This panel closes two empty units at the front of a 19-inch rack, with no other parts to help it. Take the rails' front faces and the centre of the space as datum.

The front is 482.6 mm wide, in a room 88.9 high. Rails are 1.5 to 3 thick, their inner edges 450 to 452 apart, usually 450.85. Their 9.5 square holes stand in columns 465.1 ± 1.6 apart, at 6.35, 22.225 and 38.1 above and below centre. Cage nuts may fill them: 13.2 square behind the rail, 0.5 shoulders, bore 4.1 or more. Before the rail, the cages' wings stay within 13 wide, 8.4 high and 1.2 out, about columns 465.1 apart.

Stay within 45 in front and 20 behind. It goes on and comes off by hand from the front, without tools. It holds against 30 N; if it jams, each grip sees 100 N from a 16 mm finger. Five must stack within 200 mm. We need 100,000 a year.

With no other parts allowed, the fastening has to be moulded in. At 100,000 a year that means one injection moulding, in ABS with a 2 mm wall.

The latch must bend 2.7 mm in the narrowest opening. I crown the face 15 mm forward and root four leaves in it, each about 17 mm long and 1.4 mm thick, thinning to 1.05. Their teeth sit midway between holes, clear of the cages. Shoulders at 65° let go on a plain pull, and 35° ramps take up rail thickness.

Four posts enter the outermost holes. They are 8.8 mm high to carry the panel, but 7.2 wide to float with the columns. A 3.6 mm pin in each fits a nut's bore.

Thin vanes, 88.8 mm high over their ridges, close top and bottom. Four loops, 37 mm out, take the finger and nest into the next panel at 32.5 mm, so five stand 181 mm high. Slots in the face let the mould form the teeth.

CAD program (CadQuery, mm):

```python
"""Panel. The upper right quarter, mirrored both ways. The wall left between the two rooms is the lengthwise rib."""

import math
import cadquery as cq

def tan(degrees):
    return math.tan(math.radians(degrees))


WIDTH, UNIT, DEPTH = 482.6, 44.45, 51
HOLE_COLUMNS, HOLE_PITCH, HOLE = 465.1, 15.875, 9.5
RAIL_EDGE = 450.85 / 2
THIN_RAIL, THICK_RAIL = 1.5, 3
CAGE_T, NUT_BORE = 0.5, 4  # a cage nut, M5 and up: its cage's shoulders lie between rail and nut
WING_SPAN, WING_H, WING_OUT = 13, 8.4, 1.2  # room for the cage's wings before the rail, left and right of the hole
DRAFT = 3
WALL, INSIDE_R, CORE_DRAFT = 2, 1, 0.6
LOOP_OUT, LOOP_H, LOOP_LEAN = 37, 40.5, 5
LOOP_ARCH_R, LOOP_CORNER_R, LOOP_EDGE_R = 50, 7, 0.6
LOOP_X0, LOOP_X1 = 200.5, 227
FOOT_X0, FOOT_X1, FOOT_OUT = 198, 237.5, 10.5
FLARE_OUT0, FLARE_OUT1 = 18, 28
NOTCH_X, NOTCH_H = 223, 20
POCKET = 0.3  # the dark strip in the face behind each notch is sunk so far, and open only in front of the teeth
BACK = DEPTH - LOOP_OUT
VANE_L, VANE_CORNER = 448.5, 3
VANE_T, VANE_ROOT, VANE_GAP, VANE_TIP_H, END_DRAFT, TIP_T = 1, 3, 0.05, 87, 1, 0.5
HEIGHT, RIDGE_Y = 2 * (UNIT - VANE_GAP), BACK - VANE_CORNER
GATE_W = 16  # a pad in the bottom vane, where the melt enters
SHELL_H, SECTION_PITCH = 86.6, 42.5
CROWN, CROWN_R = 15, 55
CORNER_R, EDGE_R = 3.5, 1.5
MID, TOP = SECTION_PITCH / 2, SHELL_H / 2
ROOT_Y = WALL - CROWN
LIP_Z = TOP + (HEIGHT / 2 - TOP) * VANE_ROOT / RIDGE_Y  # a vane's outside, where its thin lip begins
FALL_X = FOOT_X0 - 1  # from here the face falls toward the end to free the mould's slide
STEP, BEVEL = 1.5, 30
FIELD_H, WAIST_H = 31, 16
WAIST_X, TAPER_X, FIELD_X, RUNOUT_R = 28.5, 66, 180.5, 23
STACK_PITCH = 32.5
RIB_T, RIB_PITCH, RIBS = 1, 70, 7
LEAF_X, LEAF_T, NECK_T, WEB_BACK = 224.5, 1.4, 1.05, 7
WELL, WELL_X, WELL_W = 0.8, 222.5, 11  # the face is thinner round a leaf's root, which lengthens the spring
HOOK, TOOTH_W, TOOTH_DRAFT, NECK_R = 2.3, 1.8, 2.5, 6
RAMP_ANGLE, SHOULDER_ANGLE, LEAD_ANGLE = 35, 65, 5  # from the way of the pull
WINDOW_DRAFT, WINDOW_GAP, SCREEN_T = 1, 0.2, 1.1
LEAF_Y, LEAF_Z, LEAF_H = ROOT_Y - WELL, UNIT / 2, HOLE_PITCH + TOOTH_W
KNEE_X, CREST_X = RAIL_EDGE + (THICK_RAIL - THIN_RAIL) * tan(RAMP_ANGLE), RAIL_EDGE + HOOK
CREST_Y = THICK_RAIL + (CREST_X - KNEE_X) / tan(SHOULDER_ANGLE)
POST_PLAY, POST_FLOAT, POST_BASE, POST_T = 0.7, 2.3, 0.4, 1
PIN_H, PIN_W, PIN_BACK = 3.6, 2.6, 7
POST_X, POST_Z = HOLE_COLUMNS / 2, UNIT / 2 + HOLE_PITCH


def notch_x(y):
    """The bottom of a notch, which lies in one drafted plane with the stems of the teeth behind it."""
    return NOTCH_X + (y + LOOP_OUT) * tan(TOOTH_DRAFT)


def leaf_x(y):
    """A leaf's outer face, between its teeth."""
    return LEAF_X - (y - LEAF_Y) * tan(CORE_DRAFT)


def leaf_back(y):
    """A leaf's inner face, from its neck on."""
    return leaf_x(NECK_Y) - NECK_T + (y - NECK_Y) * tan(CORE_DRAFT)


NECK_Y = THIN_RAIL - (RAIL_EDGE - notch_x(THIN_RAIL)) / (tan(RAMP_ANGLE) - tan(TOOTH_DRAFT))  # a tooth's ramp meets its stem


def midway(start, end, lean):
    """The middle of the arc to end that leaves start so many degrees to the left of the y axis."""
    dx, dy = end[0] - start[0], end[1] - start[1]
    lean, chord = math.radians(lean), math.atan2(-dx, dy)
    reach = math.hypot(dx, dy) / 2 / math.cos((chord - lean) / 2)
    angle = (chord + lean) / 2
    return start[0] - reach * math.sin(angle), start[1] + reach * math.cos(angle)


def block(x, z, width, height, y, front, back, draft):
    """A block centred on x and z: so wide and high at y, and drafted toward the back."""
    grow, shrink = 2 * (y - front) * tan(draft), 2 * (back - y) * tan(draft)
    return (
        cq.Workplane("XZ", origin=(x, front, z))
        .rect(width + grow, height + grow)
        .workplane(offset=front - back)
        .rect(width - shrink, height - shrink)
        .loft(ruled=True)
    )


def round_nearest(body, point, radius):
    """The body with a fillet on the edge that lies nearest to the point."""
    vertex = cq.Vertex.makeVertex(*point)
    edge = min(body.edges().vals(), key=vertex.distance)
    return body.newObject([edge]).fillet(radius)


def barrel(sink):
    """What lies behind the upper section's face, lowered by sink."""
    radius, end = CROWN_R - sink, WIDTH / 2 + 1
    fallen = radius - (end - FALL_X) * tan(CORE_DRAFT)
    return (
        cq.Workplane("XY")
        .polyline([(-end, 0), (end, 0), (end, fallen), (FALL_X, radius), (-FALL_X, radius), (-end, fallen)])
        .close()
        .revolve(360, (0, 0, 0), (1, 0, 0))
        .translate((0, CROWN_R - CROWN, MID))
    )


def pillow(sink, inset, low, edge_r):
    """The upper section from z = low to its top edge: crowned, with rounded corners and edges."""
    width, height = WIDTH - 2 * inset, TOP - inset - low

    def outline(shrink):
        return (
            cq.Sketch()
            .rect(width - 2 * shrink, height - 2 * shrink)
            .vertices()
            .fillet(CORNER_R - inset / 2 - shrink)
        )

    front = outline((CROWN + 1) * tan(DRAFT)).moved(cq.Location((0, 0, CROWN + 1)))
    return (
        cq.Workplane("XZ", origin=(0, 0, low + height / 2))
        .placeSketch(outline(0), front)
        .loft()
        .intersect(barrel(sink))
        .faces()
        .filter(lambda f: f.BoundingBox().ymax > -1)
        .edges()
        .filter(lambda e: e.BoundingBox().ymax < -1)
        .fillet(edge_r)
    )


def borders(inset):
    """The two bevelled cuts that leave the field standing; the inside follows them at a wall's distance."""
    shift = inset / math.cos(math.radians(BEVEL))
    waist, side = (h / 2 - shift - (CROWN_R - math.sqrt(CROWN_R**2 - h**2 / 4)) * tan(BEVEL) for h in (WAIST_H, FIELD_H))
    radius = RUNOUT_R + shift
    slope = math.atan2(side - waist, TAPER_X - WAIST_X)

    def outline(depth):
        """The upper cut, so deep behind the crown."""
        bevel = depth * tan(BEVEL)
        waist_x, taper_x = (x - bevel * math.tan(slope / 2) for x in (WAIST_X, TAPER_X))
        waist_z, side_z = waist + bevel, side + bevel
        r = radius - bevel
        end_x, end_z = FIELD_X + r, side + radius
        arc_x, arc_z = FIELD_X + r * math.sqrt(0.5), end_z - r * math.sqrt(0.5)
        return (
            cq.Workplane("XZ", origin=(0, depth - CROWN, 0))
            .moveTo(-end_x, end_z)
            .threePointArc((-arc_x, arc_z), (-FIELD_X, side_z))
            .lineTo(-taper_x, side_z)
            .lineTo(-waist_x, waist_z)
            .lineTo(waist_x, waist_z)
            .lineTo(taper_x, side_z)
            .lineTo(FIELD_X, side_z)
            .threePointArc((arc_x, arc_z), (end_x, end_z))
            .lineTo(end_x, HEIGHT - bevel)
            .lineTo(-end_x, HEIGHT - bevel)
            .close()
            .val()
        )

    cut = cq.Workplane(obj=cq.Solid.makeLoft([outline(0), outline(CROWN)], True))
    return cut.mirror("XY", union=True).translate((0, 0, MID))


def section(inset, low, edge_r):
    """The upper section as a solid: its outside or, with an inset, the room in it."""
    return (
        pillow(inset, inset, low, edge_r)
        .cut(borders(inset))
        .union(pillow(inset + STEP, inset, low, edge_r))
    )


def arch(inset):
    """A loop's outline across the panel, inset from its outside."""
    foot = LOOP_H + 2 * (FOOT_OUT * tan(LOOP_LEAN) - inset)
    return (
        cq.Sketch()
        .push([(-(LOOP_OUT + 1) / 2, 0)])
        .trapezoid(foot, LOOP_OUT + 1, 90 - LOOP_LEAN, angle=90)
        .push([(LOOP_ARCH_R - LOOP_OUT, 0)])
        .circle(LOOP_ARCH_R - inset, mode="i")
        .reset()
        .vertices("<X")
        .fillet(LOOP_CORNER_R - inset)
    )


def tunnel():
    """The finger's way through the upper right loop, which widens toward the panel's end."""
    end = WIDTH / 2 + 1
    near, far = (arch(WALL + (LOOP_X1 - x) * tan(CORE_DRAFT)) for x in (FALL_X, end))
    return (
        cq.Workplane("YZ", origin=(FALL_X, 0, MID))
        .placeSketch(near, far.moved(cq.Location((0, 0, end - FALL_X))))
        .loft(ruled=True)
    )


def loop():
    """The upper right finger loop, with flared feet."""
    crest = -LOOP_OUT - 1
    flare0, flare1 = (
        (x - length * math.sin(math.radians(lean)), crest + length * math.cos(math.radians(lean)))
        for x, length, lean in (
            (LOOP_X0, LOOP_OUT + 1 - FLARE_OUT0, DRAFT),
            (LOOP_X1, LOOP_OUT + 1 - FLARE_OUT1, -DRAFT),
        )
    )
    foot0, foot1 = (FOOT_X0, -FOOT_OUT), (FOOT_X1, -FOOT_OUT)
    outside = (
        cq.Workplane("YZ", origin=(FOOT_X0, 0, MID))
        .placeSketch(arch(0))
        .extrude(WIDTH / 2 - FOOT_X0)
    )
    return (
        cq.Workplane("XY")
        .moveTo(*foot0)
        .threePointArc(midway(flare0, foot0, DRAFT), flare0)
        .lineTo(LOOP_X0, crest)
        .lineTo(LOOP_X1, crest)
        .lineTo(*flare1)
        .threePointArc(midway(flare1, foot1, -DRAFT), foot1)
        .lineTo(FOOT_X1, WALL - FOOT_OUT)
        .lineTo(FOOT_X0, WALL - FOOT_OUT)
        .close()
        .extrude(TOP)
        .intersect(outside)
        .edges("not(|X or |Z)")
        .filter(lambda e: e.Center().y < -FOOT_OUT - 1)
        .fillet(LOOP_EDGE_R)
        .cut(tunnel())
    )


def lane(z, height, y):
    """A band across the right half of the panel, centred on z: so high at y, and drafted toward the back."""
    start = 2 * DEPTH
    front, back = (height / 2 + (y - end) * tan(CORE_DRAFT) for end in (-start, BACK))
    return (
        cq.Workplane("YZ")
        .polyline([(-start, z - front), (BACK, z - back), (BACK, z + back), (-start, z + front)])
        .close()
        .extrude(WIDTH / 2)
    )


def tooth_lanes():
    """The two bands between the holes of the upper unit."""
    low, high = (lane(LEAF_Z + side * HOLE_PITCH / 2, TOOTH_W, CREST_Y) for side in (-1, 1))
    return low.union(high)


def window(out):
    """The loop's notch, the strip in the face behind it, and two slots in that, which run on to the teeth's ramps and shoulders; it begins at y = -out."""
    x, y = CREST_X + WINDOW_GAP, CREST_Y + WINDOW_GAP / tan(SHOULDER_ANGLE)
    neck = (notch_x(NECK_Y), NECK_Y)
    return (
        cq.Workplane("XY")
        .polyline([(notch_x(-out), -out), (x + (out + y) * tan(WINDOW_DRAFT), -out), (x, y), (KNEE_X, THICK_RAIL), neck])
        .close()
        .extrude(TOP)
        .edges(cq.selectors.NearestToPointSelector((*neck, TOP / 2)))
        .fillet(NECK_R)
        .intersect(lane(MID, NOTCH_H, -LOOP_OUT).cut(barrel(POCKET)).union(tooth_lanes()))
    )


def hollows():
    """The bevelled well in the back of the face in which the upper right leaf stands, and a rebate in the rim beside the post."""
    well = block(WELL_X, LEAF_Z, WELL_W, NOTCH_H, -CROWN, -CROWN, 3 * WALL - CROWN, -BEVEL)
    rebate = block(POST_X, POST_Z, WING_SPAN, WING_H, 0, -WING_OUT, 0, -DRAFT)
    return well.intersect(barrel(WALL - WELL)).union(rebate)


def leaf():
    """The upper right latch's spring, which thins toward its neck."""
    return (
        cq.Workplane("XY")
        .polyline([
            (LEAF_X - LEAF_T, LEAF_Y),
            (LEAF_X, LEAF_Y),
            (leaf_x(WEB_BACK), WEB_BACK),
            (leaf_back(WEB_BACK), WEB_BACK),
            (leaf_back(NECK_Y), NECK_Y),
        ])
        .close()
        .extrude(TOP)
        .intersect(lane(LEAF_Z, LEAF_H, CREST_Y))
    )


def teeth():
    """The leaf's two teeth, before the window shapes their catches; the tip of the curved lead-in lies inside the vanes' ends."""
    tip_x = leaf_back(RIDGE_Y)
    tip, crest = (tip_x + TIP_T, RIDGE_Y), (CREST_X, CREST_Y)
    return (
        cq.Workplane("XY")
        .moveTo(*crest)
        .threePointArc(midway(crest, tip, LEAD_ANGLE), tip)
        .lineTo(tip_x, RIDGE_Y)
        .lineTo(leaf_back(NECK_Y), NECK_Y)
        .lineTo(LEAF_X - TIP_T, ROOT_Y)
        .close()
        .extrude(TOP)
        .intersect(tooth_lanes())
    )


def post():
    """The upper right post: a cored box for the square hole, and in it a cross-shaped pin, whose web slopes up to the long wall and leads the box in."""
    wide, high = HOLE - POST_FLOAT, HOLE - POST_PLAY
    slope = (THIN_RAIL + CAGE_T - POST_BASE) / (high - NUT_BORE)
    box = block(0, 0, wide, high, 0, ROOT_Y, PIN_BACK, CORE_DRAFT)
    core = block(0, 0, wide - 2 * POST_T, high - 2 * POST_T, 0, ROOT_Y, PIN_BACK, -CORE_DRAFT)
    pin = block(0, 0, PIN_W, POST_T, 0, ROOT_Y, PIN_BACK, CORE_DRAFT)
    web_top = (high - POST_T) / 2  # within the long wall
    web = block(0, (web_top - PIN_H / 2) / 2, POST_T, web_top + PIN_H / 2, 0, ROOT_Y, PIN_BACK, CORE_DRAFT)
    root_w, pin_y = high + (POST_BASE - ROOT_Y) / slope, POST_BASE + (high - PIN_H) * slope
    lead = (
        cq.Workplane("XZ", origin=(0, ROOT_Y, 0))
        .rect(root_w, root_w)
        .workplane(offset=ROOT_Y - pin_y)
        .rect(PIN_H, PIN_H)
        .workplane(offset=pin_y - PIN_BACK)
        .rect(PIN_H / 2, PIN_H / 2)
        .loft(ruled=True)
    )
    return box.cut(core).union(pin).union(web).intersect(lead).translate((POST_X, 0, POST_Z))


def fittings():
    """All that stands on the back of the upper right quarter."""
    body = leaf().union(post())
    rib_y = STACK_PITCH - LOOP_OUT
    for i in range((RIBS + 1) // 2):  # cross ribs
        body = body.union(block(i * RIB_PITCH, 0, RIB_T, HEIGHT, rib_y, rib_y - CROWN, rib_y, CORE_DRAFT))
    # a screen beside the slots, which stops short of a cage nut's wing
    screen_x = CREST_X + WINDOW_GAP + SCREEN_T / 2
    return body.union(block(screen_x, LEAF_Z, SCREEN_T, NOTCH_H, -WING_OUT, -WING_OUT - CROWN, -WING_OUT, CORE_DRAFT))


def between_rails():
    """The room that the vanes span behind the rails' faces; its cut corners lead the panel in."""
    x = VANE_L / 2 - RIDGE_Y * tan(END_DRAFT)
    return (
        cq.Workplane("XY")
        .polyline([
            (-VANE_L / 2, 0),
            (VANE_L / 2, 0),
            (x, RIDGE_Y),
            (x - VANE_CORNER, BACK),
            (VANE_CORNER - x, BACK),
            (-x, RIDGE_Y),
        ])
        .close()
        .extrude(HEIGHT, both=True)
    )


def vane():
    """The top vane: the long wall runs on between the rails, thins to a lip, and is bevelled behind its ridge."""
    return (
        cq.Workplane("YZ")
        .polyline([
            (0, TOP),
            (0, TOP - WALL),
            (VANE_ROOT, LIP_Z - VANE_T),
            (BACK, VANE_TIP_H / 2 - TIP_T),
            (BACK, VANE_TIP_H / 2),
            (RIDGE_Y, HEIGHT / 2),
        ])
        .close()
        .extrude(WIDTH / 2, both=True)
        .intersect(between_rails())
    )


def gate_pad():
    """The bottom vane keeps the wall's thickness in its middle, as far as its ridge."""
    outline = (
        cq.Workplane("XY")
        .polyline([(-GATE_W, 0), (GATE_W, 0), (GATE_W / 2, RIDGE_Y), (-GATE_W / 2, RIDGE_Y)])
        .close()
        .extrude(-HEIGHT)
    )
    return (
        cq.Workplane("YZ")
        .polyline([(0, -TOP), (0, WALL - TOP), (RIDGE_Y, WALL - HEIGHT / 2), (RIDGE_Y, -HEIGHT / 2)])
        .close()
        .extrude(GATE_W, both=True)
        .intersect(outline)
    )


inner = fittings()
panel = section(0, SECTION_PITCH - TOP, EDGE_R).union(loop())
for side in (-1, 1):  # inside the loop's feet
    foot = ((LOOP_X0 + LOOP_X1) / 2, -FOOT_OUT - 1, MID + side * (LOOP_H / 2 - WALL))
    panel = round_nearest(panel, foot, INSIDE_R)
panel = panel.cut(section(WALL, RIB_T / 2, INSIDE_R).union(hollows()).cut(inner))
behind = cq.Workplane("XY").box(2 * WIDTH, DEPTH, 2 * HEIGHT, centered=(True, False, True))
panel = panel.union(inner.intersect(behind))
for x in (LEAF_X - LEAF_T, LEAF_X):  # the leaf's root
    panel = round_nearest(panel, (x, LEAF_Y, MID), INSIDE_R)
panel = panel.union(teeth()).cut(window(LOOP_OUT + 1)).union(vane())
quarter = cq.Workplane("XY").box(WIDTH, 4 * DEPTH, 2 * HEIGHT, centered=(False, True, False))
panel = panel.intersect(quarter).mirror("YZ", union=True).mirror("XY", union=True)

result = panel.union(gate_pad())
```
